A carton conveyor has two thin side walls, and this part ties them together and holds them at their distance.

- The walls' inner faces are 400 mm apart. They are 3 mm thick, with a 9 mm hole in each, on one axis. M8 screws, 16 mm long, come from outside.
- A moving band passes 38.6 mm above that axis at its lowest, and a closing sheet lies 25.6 mm below it. Under one of the rods, the tips of the sheet's M6 screws come up to 11 mm below the axis.
- It must hold the walls square while rollers or a belt run between them, and stand a 500 N push on one wall.
- The conveyor is wiped down wet with cleaning agents.
- The need is 140 a year.

The length does the work: two square ends, 400 mm apart, set the width of the conveyor. I saw them from bright 304 bar, which stands the wet cleaning and needs no coating.

At 16 mm across, 4 mm of steel is left around an M8 thread. A 500 N push on the roughly 150 mm² there is about 3 N/mm², so nothing thicker is needed. The rod stays 30.6 mm below the band, 17.6 mm above the sheet and 3 mm above the tips of the sheet's screws.

Each end is tapped M8, 18 mm deep. A 16 mm screw uses 13 mm of that after the wall, so it clamps before it bottoms. At 140 a year a saw, a drill and a tap are enough.

The part in FreeCAD (millimetres):

```python
"""Infeed spacer. It stands on one end here, with its axis on z; in the conveyor it lies level."""

import FreeCAD as App
import Part
from FreeCAD import Vector

PITCH = {3: 0.5, 4: 0.7, 5: 0.8, 6: 1, 8: 1.25, 10: 1.5, 12: 1.75, 16: 2, 20: 2.5, 22: 1.5}
UP = Vector(0, 0, 1)
DOWN = Vector(0, 0, -1)
EAST = Vector(1, 0, 0)
INFEED_W = 400
SPACER_D = 16


def at(x, y, z, out=UP):
    """A place on a face: its z points out of the metal."""
    return App.Placement(Vector(x, y, z), App.Rotation(EAST, out.cross(EAST), out, "ZXY"))


def tap(body, places, size, depth, over=3):
    """Blind threads; the tap drill goes so many pitches further."""
    core, end = (size - PITCH[size]) / 2, depth + over * PITCH[size]
    hole = turned([(0, 0), (size / 2, 0), (size / 2, -depth), (core, -depth), (core, -end), (0, -end - 0.6 * core)])
    return body.cut([hole.transformed(place.toMatrix()) for place in places])


def half_section(points):
    """The face to revolve about z, from (radius, z) corners."""
    return Part.Face(Part.makePolygon([Vector(r, 0, z) for r, z in points + points[:1]]))


def turned(points):
    return half_section(points).revolve(Vector(0, 0, 0), UP, 360)


def faces_of(centre, z0, z1):
    return [at(*centre, z0, DOWN), at(*centre, z1, UP)]


long = INFEED_W

rod = Part.makeCylinder(SPACER_D / 2, long)
rod = tap(rod, faces_of((0, 0), 0, long), 8, 18)

result = rod
Part.show(result)
```
